Design the upper body of a flooded pool cleaner that stands in sun and chlorinated water; x is across, y along travel, z up from a plane 4.5 mm above the pool floor, and we make 20,000 a year. It lands at z 87.5 on screws at x 0 and ±100, y ±130, beside 5 mm dowels at x ±60, and on each side it carries a 20 mm handle stub that shifts 72 mm along y at z 204 with a sprung latch behind it, a 15 mm pulley hub at z 132 and two guide wheels (bore 9.8 to 9.2 mm) with side-plate screws at y ±64.5, z 118. In the middle a 64 mm impeller turns at z 217 to 234 below a 72 mm grille seated at z 259; a 30 mm cable entry lies at x 64, two lids turn on 3 mm pins at y ±157, z 95.5 and catch under a lip of 58 mm radius at z 236, and lifting puts 100 N on each stub.

Sunlight decides for ASA, and the number of features for one injection moulding with slides for the side walls. Walls are mostly 2.5 mm, and 3.5 mm in the sills.

The frame is an arch between two lid openings, with a sill at each end. The front sill takes its dowels in a round hole and a slot; the rear sockets are 2 mm oversize, so moulding scatter can't jam them.

Each stub rides in a slot 100 × 20.6 mm. Lifting presses it up against the slot's roof with 100 N. A bracket makes that roof deeper than the 2.5 mm wall, so the stub doesn't rest on a thin edge, and it also forms the shaft for the latch.

The pump duct narrows from 67.1 to 66.3 mm downward, which leaves the impeller about 1.2 mm all round. A collar bears the pulley hub, and posts with ribbed roots carry the guide wheels; their ends are cored for screws, so the side plate can hold them too. The cone round the outlet ends in the lip for the lid latches.

The model, in build123d:

```python
"""Top frame."""

import math
from build123d import *

WALL = 2.5
DRAFT = 0.7  # degrees
SLOPE = math.tan(math.radians(DRAFT))
SHUT_OFF = 4  # degrees, on edges where the halves of a mould shut on each other
LEAN = math.tan(math.radians(SHUT_OFF))
COVE = WALL / 2
SEAM = 0.6  # between lids and frame
RUN = 0.4  # on the diameter of a wet plain bearing
BIG_SCREW = 4.2
SMALL_SCREW = 3.5
PILOT = 0.8
BOSS = 2.2
DRIVE_Z = 132
HUB_D = 15
COLLAR_X = 167.5
GUIDE_Y = 64.5
GUIDE_Z = 118
POST_D = 9.5
POST_END = 193.5
WALL_X = 162.5
SPLIT_Z = 78
SILL_SCREW_X, SILL_SCREW_Y = (-100, 0, 100), 130
DOWEL_X = 60
DOWEL_D = 5
SLOT_PLAY = 1.2
REAR_PLAY = 2
DOME_Z, DOME_R = 262, 600
FRAME_SIDE = [(WALL_X, SPLIT_Z), (161, 194, 40), (126, 266)]
LID_EDGE = [(45, 275), (45, 238, 8), (54.5, 226, 12), (58, 200, 60), (59.5, 165, 7), (85, 163.6, 3), (111, 128, 70), (122, 86, 14), (133, 76)]
SILL = [(115.5, 87.5), (151.8, 87.5), (152, 91), (133, 102), (115.3, 102.2)]
SILL_X, SILL_WALL, SHELF_Y = 149, 3.5, 118
HINGE_Y = 157
HINGE_Z = 95.5
HINGE_PIN_D = 3
HINGE_X = 111
EAR_T = 9
KNUCKLE_D = 7.5
DUCT_D, DUCT_Z, GRILLE_D, GRILLE_Z, GRILLE_SCREW_X, GRILLE_EAR = 66, 213, 72, 259, -45, 5
CONE_TOP_R, CONE_R, CONE_Z, CONE_LIP_Z = 46, 58, 244, 236
SCOOP_WALL_X, SCOOP_WALL_Y, SCOOP_WALL_Z = 62.5, 44.7, 241
RELIEF_X, RELIEF_Z, RELIEF_FOOT = 64, 258, 36
RELIEF_HOLE = 30
RELIEF_SEAT = 9
RELIEF_KEY = (16.4, 4)
PIVOT_Z = 204
STUB_D = 20
BRACKET_Y, BRACKET_TOP, BRACKET_BACK, SLOT_Y, RAIL_X, RAIL_Z = 53, 232.5, 140.5, 50, 134.2, 186
BUTTON_Y = 16
BUTTON_Z = 227
BUTTON_TOP = 237
ROOF_X = 147
LATCH_TRAVEL = 10
WINDOW_Y, WINDOW_Z, WINDOW = 21, 180, 5.5
LATCH_Y = 46
RELIEF_TURN = 45
ADD, CUT, KEEP = Mode.ADD, Mode.SUBTRACT, Mode.INTERSECT
XY, YZ, XZ = Plane.XY, Plane.YZ, Plane.XZ  # XZ looks toward -y


def mirrored(half):
    """A closed outline from its right half, listed from the bottom up; a corner is (u, v) or (u, v, radius)."""
    return [*half, *[(-p[0], *p[1:]) for p in reversed(half) if p[0]]]


def front(points):
    """The same corners at the front of the robot."""
    return [(-p[0], *p[1:]) for p in points]


def rect(u0, u1, v0, v1, r=0):
    return [(u0, v0, r), (u1, v0, r), (u1, v1, r), (u0, v1, r)]


def pad(u, v, w, h, r=0):
    return rect(u - w / 2, u + w / 2, v - h / 2, v + h / 2, r)


def disc(d, u=0, v=0):
    return [(u, v, d / 2)]


def slot(u, v, d, along=0, across=0):
    """A round hole of d, drawn out by so much along u or across it."""
    return pad(u, v, d + along, d + across, d / 2 - 0.1)


def polar(r, degrees):
    return r * math.cos(math.radians(degrees)), r * math.sin(math.radians(degrees))


def turned(points, degrees):
    c, s = polar(1, degrees)
    return [(p[0] * c - p[1] * s, p[0] * s + p[1] * c, *p[2:]) for p in points]


def outline(corners, inset=0):
    """The face within these corners, rounded by their radii and set in by inset."""
    if len(corners) == 1:
        u, v, r = corners[0]
        return Face(Wire.make_circle(r - inset, Plane((u, v, 0))))
    points = [Vector(p[0], p[1]) for p in corners]
    if sum(a.cross(b).Z for a, b in zip(points, points[1:] + points[:1])) < 0:
        return outline(corners[::-1], inset)
    ends, arcs = [], []
    for k, (p, corner) in enumerate(zip(points, corners)):
        before, after = (p - points[k - 1]).normalized(), (points[(k + 1) % len(points)] - p).normalized()
        turn = math.atan2(before.cross(after).Z, before.dot(after))
        inward = Vector(0, 0, 1).cross(before + after).normalized()
        p += inward * (inset / math.cos(turn / 2))
        if len(corner) > 2 and corner[2]:
            r = math.copysign(max(corner[2] - math.copysign(1, turn) * inset, 0.3), turn)
            reach = r * math.tan(turn / 2)
            ends.append((p - before * reach, p + after * reach))
            arcs.append([Edge.make_three_point_arc(ends[-1][0], p + inward * (r / math.cos(turn / 2) - r), ends[-1][1])])
        else:
            ends.append((p, p))
            arcs.append([])
    return Face(Wire([e for k, arc in enumerate(arcs) for e in (Edge.make_line(ends[k - 1][1], ends[k][0]), *arc)]))


def lofted(plane, levels, ruled=True):
    """A solid through levels of (height over the plane, corners, inset)."""
    return Solid.make_loft([(plane.offset(h) * outline(corners, inset)).outer_wire() for h, corners, inset in levels], ruled)


def prism(plane, corners, start, end, inset=0, draft=DRAFT):
    """An outline drawn out from start to end, narrowing by the draft as it goes."""
    if not draft:
        return Solid.extrude(plane.offset(start) * outline(corners, inset), plane.z_dir * (end - start))
    return lofted(plane, [(start, corners, inset), (end, corners, inset + abs(end - start) * math.tan(math.radians(draft)))])


def drafted(plane, outlines, start, end, mode=ADD, inset=0, draft=DRAFT):
    """Feature: walls, ribs, bosses or pockets with draft, widest at start."""
    add([prism(plane, corners, start, end, inset, draft) for corners in outlines], mode=mode)


def straight(plane, outlines, start, end, mode=ADD, inset=0):
    """Feature: the same without draft."""
    drafted(plane, outlines, start, end, mode, inset, 0)


def bosses(plane, places, screw, mouth, root):
    """Feature: screw bosses, from their mouths back to the wall they stand on."""
    drafted(plane, [disc(BOSS * screw, *p) for p in places], mouth, root, draft=-DRAFT)


def pilots(plane, places, screw, mouth, floor):
    """Feature: cored holes for thread-forming screws."""
    drafted(plane, [disc(PILOT * screw, *p) for p in places], mouth, floor, CUT, draft=0.5)


def inside_corners(builder, select=Select.LAST):
    """The sharp inside corners that the last feature left."""
    sides, found = {}, ShapeList()
    for face in builder.faces():
        for edge in face.edges():
            sides.setdefault(edge, []).append((face, edge))
    for edge in builder.edges(select):
        (face, border), (other, _) = sides[edge][0], sides[edge][-1]
        at = border.position_at(0.5)
        if face.normal_at(at).cross(other.normal_at(at)).dot(border.tangent_at(0.5)) < -0.5:
            found.append(edge)
    return found


def spun(corners, axis=Axis.Z, mode=ADD):
    """Feature: a turned form from corners of (radius, place along the axis)."""
    plane = XZ if axis == Axis.Z else Plane((0, 0, 0), x_dir=(0, 1, 0), z_dir=(0, 0, -1))
    revolve(plane * outline(corners), axis, mode=mode)


def both_sides(shape):
    return [shape, shape.mirror(YZ)]


def both_ends(shape):
    return [shape, shape.rotate(Axis.Z, 180)]


def dome(inset=0):
    """The crown that frame and lids share."""
    return Solid.make_sphere(DOME_R - inset).rotate(Axis.X, 90).translate((0, 0, DOME_Z - DOME_R))


def outlet_cone(inset=0, bottom=CONE_LIP_Z):
    """The bulge of the frame round the pump outlet, with the lip that the lid latches catch."""
    side = [(0, bottom), (CONE_R - inset + 0.15, bottom), (CONE_R - inset, CONE_Z - 0.4 * inset), (CONE_TOP_R - 1.4 * inset - 2, DOME_Z + 2), (0, DOME_Z + 2)]
    return Solid.revolve(XZ * outline(side), 360, Axis.Z)


def frame_skin(inset=0, bottom=SPLIT_Z):
    """Side walls and crown of the top frame, before the lids' openings are cut."""
    with BuildPart() as skin:
        straight(XZ, [mirrored([(WALL_X + 0.3, SPLIT_Z - 23), *FRAME_SIDE[1:]])], -140, 140, inset=inset)
        add(dome(inset), mode=KEEP)
        split(bisect_by=XY.offset(bottom))
    return skin.part


def frame_edge(bottom=60):
    """The frame between the two lids, seen from the side."""
    return mirrored([(LID_EDGE[-1][0], bottom), (*LID_EDGE[-1], 2), *LID_EDGE[-2::-1]])


def side_plane(inset=0):
    """All that lies inside the lower side walls, carried on upward."""
    (x0, z0), (x1, z1) = (WALL_X + 0.3, SPLIT_Z - 23), FRAME_SIDE[1][:2]
    return prism(XZ, mirrored([(x0, z0), (x0 + (x1 - x0) * 1.5, z0 + (z1 - z0) * 1.5)]), -140, 140, inset, 0)


def bracket_room():
    """The shaft behind a handle slot, in which the latch slides."""
    return prism(XY, rect(RAIL_X, 170, -BRACKET_Y + WALL - 0.3, BRACKET_Y - WALL + 0.3), 165, PIVOT_Z + (STUB_D + SEAM) / 2, draft=0.5) & side_plane(WALL)


def bracket_openings():
    """The slot of the handle, and the two windows that the keeper snaps into."""
    return [pad(0, PIVOT_Z, 2 * SLOT_Y, STUB_D + SEAM, STUB_D / 2), *[pad(y, WINDOW_Z, WINDOW, WINDOW) for y in (-WINDOW_Y, WINDOW_Y)]]


def locators(d):
    """A round hole and a slot for the two front dowels."""
    return [disc(d, -DOWEL_X, -SILL_SCREW_Y), slot(DOWEL_X, -SILL_SCREW_Y, d, along=SLOT_PLAY)]


def scoop_wall_half(z):
    """Half the width of the wall behind a lid's scoop, whose ends lean."""
    return SCOOP_WALL_X - (DOME_Z - z) * LEAN


ceiling = PIVOT_Z + (STUB_D + SEAM) / 2
with BuildPart() as frame:
    add(frame_skin())
    add(frame_skin(WALL, 70), mode=CUT)
    fillet(inside_corners(frame), COVE)
    straight(YZ, [frame_edge()], -170, 170, KEEP, inset=SEAM)
    # outlet: the wall behind each scoop, the cone and the pump duct
    rows = ((SCOOP_WALL_Z, SCOOP_WALL_Y, 42.5), (DOME_Z, SCOOP_WALL_Y - 0.25, 41.5))
    add(both_ends(lofted(XY, [(z, rect(-scoop_wall_half(z), scoop_wall_half(z), -outer, -inner), 0) for z, outer, inner in rows]) & dome(1)))
    fillet(inside_corners(frame).filter_by(lambda edge: edge.length > SCOOP_WALL_X and abs(edge.center().Y) < 43), COVE)
    add(both_ends(outlet_cone() & dome() & prism(XY, rect(-60, 60, 43.3, 70), 230, 270, draft=-1)))
    add(outlet_cone(WALL, 230) & dome(WALL), mode=CUT)
    duct, collar = DUCT_D / 2 + WALL + 0.75, GRILLE_D / 2 + 2.75
    spun([(0, DUCT_Z), (duct - (GRILLE_Z - DUCT_Z) * SLOPE, DUCT_Z), (duct - WALL * SLOPE, GRILLE_Z - WALL, COVE), (collar - 3 * SLOPE, GRILLE_Z - WALL), (collar, GRILLE_Z + 0.5), (0, GRILLE_Z + 0.5)])
    drafted(XY, [disc(DUCT_D + 1.2)], GRILLE_Z + 5, DUCT_Z - 1, CUT, draft=0.5)
    seat = GRILLE_Z - GRILLE_EAR
    drafted(XY, [[(GRILLE_SCREW_X - 8.5, -8.5, 6), (-DUCT_D / 2 - 1, -8.5), (-DUCT_D / 2 - 1, 8.5), (GRILLE_SCREW_X - 8.5, 8.5, 6)]], GRILLE_Z - 0.5, seat - WALL)
    bosses(XY, [(GRILLE_SCREW_X, 0)], SMALL_SCREW, seat - 12, seat - 2)
    drafted(XY, [disc(GRILLE_D + 1)], GRILLE_Z, GRILLE_Z + 4, CUT, draft=-3)
    drafted(XY, [rect(GRILLE_SCREW_X - 6.3, 0, -6.3, 6.3, 5)], seat, GRILLE_Z + 4, CUT, draft=-2)
    pilots(XY, [(GRILLE_SCREW_X, 0)], SMALL_SCREW, seat, seat - 12)
    # seat of the strain relief
    add(prism(XY, disc(RELIEF_FOOT + 8, RELIEF_X), DOME_Z, RELIEF_Z - 4, draft=2) & dome(1))
    drafted(XY, [disc(RELIEF_FOOT + 2.8, RELIEF_X)], RELIEF_Z - 3.5, RELIEF_Z, draft=3)
    drafted(XY, [disc(RELIEF_FOOT + 1, RELIEF_X)], RELIEF_Z - 3.5, RELIEF_Z - RELIEF_SEAT, draft=2)
    drafted(XY, [disc(RELIEF_FOOT + 3, RELIEF_X)], RELIEF_Z, RELIEF_Z + 4, CUT, draft=-3)
    keyway = [(RELIEF_X + u, v) for u, v, _ in turned(rect(0, RELIEF_KEY[0] + 0.2, -RELIEF_KEY[1] / 2 - 0.2, RELIEF_KEY[1] / 2 + 0.2), RELIEF_TURN)]
    drafted(XY, [disc(RELIEF_HOLE, RELIEF_X), keyway], RELIEF_Z, RELIEF_Z - RELIEF_SEAT, CUT, draft=0.5)
    # sills with hinge ears and screw bosses
    with BuildPart(mode=Mode.PRIVATE) as sill:
        straight(YZ, [front(SILL)], -SILL_X, SILL_X)
        straight(XZ, [mirrored([(SILL_X, SILL[0][1]), (SILL_X - 0.2, 103)])], 110, 160, KEEP)
        add(prism(YZ, front([(115, 80), (152.2, 80), *SILL[2:]]), -SILL_X, SILL_X, SILL_WALL, 0) & prism(XY, rect(-SILL_X, SILL_X, -160, -110), 87, 102, SILL_WALL), mode=CUT)
        fillet(inside_corners(sill), COVE)
        places = [(x, -SILL_SCREW_Y) for x in SILL_SCREW_X]
        bosses(XY, places, SMALL_SCREW, SILL[0][1], 99)
        pilots(XY, places, SMALL_SCREW, SILL[0][1], 96.8)
        ties = prism(XY, rect(SILL_X - 2, WALL_X - 1.5, -119.2, -110), SILL[0][1], 96), prism(XY, rect(SILL_X - 2, WALL_X - 1.6, -SHELF_Y + 0.6, -110), 95, 103)
        add([s for tie in ties for s in both_sides(tie & prism(YZ, front(SILL), 0, WALL_X, draft=0))])
        r = KNUCKLE_D / 2
        ear = front([(HINGE_Y + r, HINGE_Z - r, r - 0.1), (HINGE_Y + r, HINGE_Z + r, r - 0.1), (HINGE_Y - r + 2, HINGE_Z + r, 3), (147, 92), (150.5, 89.5), (153, HINGE_Z - r)])
        add(both_sides(prism(YZ, ear, HINGE_X - 1.5, HINGE_X + EAR_T, draft=0)))
        add(both_sides(prism(YZ, disc(HINGE_PIN_D, -HINGE_Y, HINGE_Z), HINGE_X, SILL_X, draft=0)), mode=CUT)  # ISO 8745: only the grooves grip
        add(both_sides(prism(YZ, disc(HINGE_PIN_D - 1, -HINGE_Y, HINGE_Z), HINGE_X - 2, HINGE_X, draft=0)), mode=CUT)  # for a punch
    add(both_ends(sill.part))
    sockets = locators(DOWEL_D + 0.1) + [disc(DOWEL_D + REAR_PLAY, x, SILL_SCREW_Y) for x in (-DOWEL_X, DOWEL_X)]
    drafted(XY, sockets, SILL[0][1], 99, inset=-1.5, draft=-DRAFT)
    drafted(XY, sockets, SILL[0][1], 96.8, CUT, draft=0.5)
    add(both_sides(prism(YZ, rect(-118, 118, SPLIT_Z + 0.1, SPLIT_Z + 16, 2), WALL_X - 1, WALL_X + 1.4, draft=2)))  # stiffens the rim
    # handle brackets
    shape = mirrored([(BRACKET_Y, RAIL_Z), (BRACKET_Y, BRACKET_TOP, 11)])
    bracket = prism(YZ, shape, BRACKET_BACK - 4, 163, draft=0.6) & side_plane()
    within = frame_skin(WALL / 2) + (prism(XY, pad(0, 0, 340, 120), RAIL_Z, 250, draft=0) - prism(YZ, frame_edge(), 120, 170, SEAM + 0.1, 0))
    add(both_sides(bracket - (within & prism(XY, rect(120, BRACKET_BACK + 0.3, -60, 60), RAIL_Z - 1, 250))))
    add(both_sides(prism(YZ, pad(0, BUTTON_TOP - 4, 2 * BUTTON_Y + 7, 13, 3), 130, 159, draft=0.5) - frame_skin(WALL)))
    rails = prism(XY, rect(RAIL_X - 2, 170, -BRACKET_Y - 0.1, BRACKET_Y + 0.1), RAIL_Z, 250, draft=-0.6) & frame_skin(1) & prism(YZ, frame_edge(), 120, 170, SEAM, 0)
    add(both_sides(rails - prism(XY, rect(120, 170, -LATCH_Y - 1.4, LATCH_Y + 1.4), RAIL_Z - 1, 250, draft=0.5)))
    add(both_sides(bracket_room()), mode=CUT)
    behind = prism(XY, rect(RAIL_X + 0.5, BRACKET_BACK - 0.1, 3 - BRACKET_Y, BRACKET_Y - 3), ceiling - 1, 250, draft=0.6)
    add(both_sides(behind & frame_skin(WALL + 0.1) & prism(YZ, frame_edge(), 120, 170, SEAM + WALL, 0)), mode=CUT)
    add(both_sides(prism(XY, rect(RAIL_X, BRACKET_BACK, -BUTTON_Y - 0.8, BUTTON_Y + 0.8), 210, BUTTON_TOP, draft=0.5)), mode=CUT)
    add([s for corners in bracket_openings() for s in both_sides(prism(YZ, corners, 157, 165, draft=0))], mode=CUT)
    add(both_sides(prism(YZ, rect(-BUTTON_Y - 0.4, BUTTON_Y + 0.4, BUTTON_Z - LATCH_TRAVEL, BUTTON_TOP), BRACKET_BACK + WALL, 165, draft=0)), mode=CUT)
    add(both_sides(prism(YZ, rect(-BUTTON_Y - 0.4, BUTTON_Y + 0.4, BUTTON_Z - LATCH_TRAVEL, BUTTON_TOP), RAIL_X - 1.2, ROOF_X, draft=0)), mode=CUT)
    add(both_sides(prism(XY, rect(ROOF_X, 165, -BUTTON_Y - 0.4, BUTTON_Y + 0.4), BUTTON_TOP - 1, 245, draft=0)), mode=CUT)
    for k in range(5):  # ribbed pockets beside the button
        y, top = BUTTON_Y + 3 + 6.4 * k, BRACKET_TOP - 2.2 - (0, 0, 0, 0.6, 4.5)[k]
        add([s for side in (-1, 1) for s in both_sides(prism(YZ, rect(side * y, side * (y + 4.8), ceiling + 2.2, top, 0.8), 163, BRACKET_BACK + WALL))], mode=CUT)
    # bearing collar of the centre pulley and posts of the guide wheels
    places = [(y, GUIDE_Z) for y in (-GUIDE_Y, GUIDE_Y)]
    posts = prism(YZ, disc(HUB_D + 6.5, 0, DRIVE_Z), 160.5, COLLAR_X), *[prism(YZ, disc(POST_D, *p), 160.5, POST_END) for p in places]
    add([s for post in posts for s in both_sides(post)])
    fillet(inside_corners(frame), COVE)
    add([s for y, z in places for w, h in ((16, 2), (2, 16)) for s in both_sides(prism(YZ, pad(y, z, w, h), 160.5, COLLAR_X))])
    add(both_sides(prism(YZ, disc(HUB_D + RUN + 0.2, 0, DRIVE_Z), COLLAR_X, 158, draft=0.5)), mode=CUT)
    add([s for p in places for s in both_sides(prism(YZ, disc(PILOT * BIG_SCREW, *p), POST_END, 163, draft=0.5))], mode=CUT)

result = frame.part
```
